A die-cast aluminium rotor has to sit on a steel shaft for the life of a fan, and this piece joins the two. 2,000 a year.

The shaft's seat is 25.05 mm across and runs from z 158 to z 186, measured from the fan's mounting face. A shoulder 29 mm across stops the piece at z 158. The rotor is cast round the outside of the piece, and its hub may be up to 55 mm across with at least 3 mm of aluminium all round.

The rotor weighs 12 kg, with its centre 74 mm from the middle of the seat, so it tilts on the joint with about 9 N m at every turn. Along the axis it carries up to 120 N, the rotor's weight when the shaft stands upright. The rotor may run 100 K above room temperature.

Pressed straight into aluminium, the shaft would lose grip as the rotor warms: over 100 K a 25 mm aluminium bore grows about 0.03 mm more than the steel, out of 0.05 mm of interference. A steel bush grows with the shaft, so I turn one from C45 bar.

It is 28 mm long, the full seat, to resist the tilting. At 42 mm across it leaves room for 3.5 to 5 mm of aluminium round it. With 0.05 mm of interference the press reaches 136 MPa, and the tilting changes that by only 6 × 9,000/(25 × 28²) = 3 MPa. The steel at the bore is then close to its yield, so I allow no more interference.

The outside is knurled against turning. A groove 4 mm wide and 1.5 mm deep at mid-length fills with aluminium and locks the bush along the axis: 120 N on its 191 mm² flank is only 0.6 MPa. Chamfers of 0.5 mm at both ends of the bore lead the shaft in.

CAD program (CadQuery, mm):

```python
"""Hub bush."""

import cadquery as cq

SHAFT_D = 25
LEAD_IN = 0.5
BUSH_D, BUSH_Z, BUSH_L, BUSH_GROOVE_D, BUSH_GROOVE_W = 42, 158, 28, 39, 4


def ring(outside, bore, height, z):
    return (
        cq.Workplane("XY", origin=(0, 0, z))
        .circle(outside / 2)
        .circle(bore / 2)
        .extrude(height)
    )


bore = SHAFT_D

bush = (
    ring(BUSH_D, bore, BUSH_L, BUSH_Z)
    .edges("%CIRCLE")
    .edges(cq.selectors.RadiusNthSelector(0))
    .chamfer(LEAD_IN)
    .cut(ring(BUSH_D, BUSH_GROOVE_D, BUSH_GROOVE_W, BUSH_Z + (BUSH_L - BUSH_GROOVE_W) / 2))
)

result = bush
```
